Needed: the hand lever for a chopper's knife adjustment, worked by a farmer in gloves beside the machine.

It turns with a 25 mm tube. Take the tube's axis and the machine's side plate as datums. The lever drives the knife bank through a boss of 38 mm diameter whose outer face is 42.6 mm from the side plate; the tube stands 10.7 mm out of that face and must be supported around its end. The lever swings 46° alongside the plate, and nothing may reach beyond 300 mm from the axis.

Moving the bank takes up to 18.6 Nm; the hand should feel well under 200 N, but the lever must stand 200 N at its end. A push-on rubber grip, 92 mm long and made for 32 x 8 mm flat bar, goes on the end. Leave a gloved hand at least 70 mm between grip and side plate. It stays outdoors. 120 a year.

The grip settles the section: flat bar 32 mm wide, here cut by laser from 7.94 mm mild steel S235, then folded, deburred and welded to the boss before painting.

A straight lever would leave only about 41 mm behind the grip. So the bar steps outward by 45 mm, in two bends of 10 mm inside radius about 150 mm from the axis. That gives 86 mm for the hand, and leaves enough straight bar beyond the bends for the whole grip.

The lever is 262 mm long. The grip's centre is then at 217 mm, and 18.6 Nm needs 86 N.

Round the tube the bar widens to a 40 mm eye, slightly larger than the boss. Its 25.8 mm hole slips over the tube, which ends just proud of it.

With 200 N at the very end, bending beside the boss is 200 x 243 / 1,355 = 36 MPa along the swing. Toward or away from the machine the bar is weaker: 200 x 243 / 336 = 145 MPa, still below the steel's 235 MPa. A sideways shove of more than about 325 N at the end would start to bend it.

The model, in CadQuery:

```python
"""Handle.

The origin is on the tube's axis, at the boss's outer face. Z points away from the side plate, which lies at Z = -42.6.
"""

import math

import cadquery as cq

PIVOT_HOLE = 25.8
ARM_W = 32
EYE_D = 40
HANDLE_L = 262
HANDLE_T = 7.94
HANDLE_R = 10
HANDLE_BENDS = (146, 154)
HANDLE_SET = 45


def arm_plan(length, eye_d, hole_d, height):
    return (
        cq.Workplane("XY")
        .center(length / 2, 0)
        .slot2D(length + ARM_W, ARM_W)
        .extrude(height)
        .union(cq.Workplane("XY").circle(eye_d / 2).extrude(height))
        .cut(cq.Workplane("XY").circle(hole_d / 2).extrude(height))
    )


length = HANDLE_L
bends = HANDLE_BENDS
rise = HANDLE_SET
t = HANDLE_T
radius = HANDLE_R

plan = arm_plan(HANDLE_L - ARM_W / 2, EYE_D, PIVOT_HOLE, rise + t)

# The sheet's corners lie to either side of the centre line's bends
angle = math.atan2(rise, bends[1] - bends[0])
shift = t / 2 * math.tan(angle / 2)
low_outer = (bends[0] + shift, 0)
low_inner = (bends[0] - shift, t)
high_inner = (bends[1] + shift, rise)
high_outer = (bends[1] - shift, rise + t)

arm = (
    cq.Workplane("XZ")
    .polyline([
        (-ARM_W, 0),
        low_outer,
        high_inner,
        (length + ARM_W, rise),
        (length + ARM_W, rise + t),
        high_outer,
        low_inner,
        (-ARM_W, t),
    ])
    .close()
    .extrude(ARM_W, both=True)
)
for (x, z), r in [
    (low_inner, radius),
    (high_inner, radius),
    (low_outer, radius + t),
    (high_outer, radius + t),
]:
    arm = arm.edges("|Y").edges(cq.selectors.NearestToPointSelector((x, 0, z))).fillet(r)

result = arm.intersect(plan)
```
